Needed 300 times a year: the upper vapour duct of a diffusion pump's jet stack, which feeds a top jet and whose lower end turns a second jet downward. Take the flat top of the chimney below as datum: that chimney is 92 mm outside with a 4.5 mm corner radius, and must be left a jet gap of 2.7 mm; a ring on it offers a seat 71.8 mm across at 32 mm up, widening downward at 20° to the axis; and at 152 mm up the duct's top is clamped between a 16 mm spacer and a 12 mm washer on a 6 mm tie rod, and a cap of 57 mm bore must leave a 2.5 mm gap round it. The duct carries 137 N down from the spacer, runs at about 300 °C in vacuum and oil vapour, and passes a 135 mm hole when taken out for washing.

One hollow shape has to form a side of both jets, so its surfaces must be round and smooth. I spin it from 2.5 mm aluminium 5052 in three stages. The thick, well-conducting wall brings heat up to the top jet.

The upper part is 52 mm outside, which leaves 2.5 mm inside the cap. Lower down it flares at 20°, the angle of the ring's seat, so it centres itself there and leaves the 2.7 mm gap.

The skirt ends 22 mm below the datum, 111 mm across inside. Between throat and lip the lower jet's area grows from about 8 to π × (5.55² − 4.6²) = 30 cm². At about 116 mm outside, the skirt passes the 135 mm hole.

Six 11 mm holes in the crown let vapour out to the top jet. They give 5.7 cm² against 4.3 cm² in its gap, so the gap governs the flow. On a 28 mm circle they clear the spacer by 0.5 mm and leave bridges 3 mm wide, where the load shears with 137/(6 × 3 × 2.5) = 3 MPa. Bending counts for more: just inside its narrowest point each bridge takes 137/6 = 23 N at a lever of about 4 mm, on a section 4.2 mm wide, which gives 23 × 4 × 6/(4.2 × 2.5²) = 21 MPa. At 300 °C 5052 yields at about 40 MPa, so the crown holds, but it can creep. Lay a straightedge across it at each washing, and replace a duct whose crown has sunk by 1 mm.

CAD program (OpenSCAD, mm):

```openscad
// Upper chimney, drawn crown down: z = 0 is the crown's inner face, 149.5 mm
// above the brief's datum, and z grows toward the skirt.
// Names in _Z are heights in the pump, where the datum lies at 316.

$fn = 180;

UPPER_T = 2.5;
JET_ANGLE = 20;
WAIST_R = 23.5;
WAIST_Z = 382;
SKIRT_Z = 294;
CROWN_Z = 468;
VAPOUR_D = 11;
VAPOUR_R = 14;
VAPOUR_HOLES = 6;
ROD_HOLE_D = 6.6;
BEND_R = 5;
eps = 0.01;

function skirt_r(z) = WAIST_R + (WAIST_Z - z) * tan(JET_ANGLE);

function arc(centre, r, from, to, steps = 24) = [
    for (i = [0 : steps])
        let (a = from + (to - from) * i / steps)
            centre + r * [cos(a), sin(a)]
];

UNDER_CROWN = CROWN_Z - UPPER_T;

// The mandrel's line, moved outwards by out.
function upper_chimney(out = 0) = concat(
    [[ROD_HOLE_D / 2, -out]],
    arc([WAIST_R - BEND_R, BEND_R], BEND_R + out, -90, 0),
    arc([WAIST_R + BEND_R, UNDER_CROWN - WAIST_Z - BEND_R * tan(JET_ANGLE / 2)],
        BEND_R - out, 180, 180 - JET_ANGLE),
    [[skirt_r(SKIRT_Z) + out * cos(JET_ANGLE),
      UNDER_CROWN - SKIRT_Z - out * sin(JET_ANGLE)]]
);

// The section of a sheet that lies on a mandrel's line.
module spun_wall(thickness) {
    inner = upper_chimney();
    outer = upper_chimney(thickness);
    polygon(concat(outer, [for (i = [len(inner) - 1 : -1 : 0]) inner[i]]));
}

difference() {
    rotate_extrude() spun_wall(UPPER_T);
    for (i = [0 : VAPOUR_HOLES - 1])
        rotate([0, 0, i * 360 / VAPOUR_HOLES])
            translate([VAPOUR_R, 0, -UPPER_T - eps])
                cylinder(d = VAPOUR_D, h = UPPER_T + BEND_R);
}
```
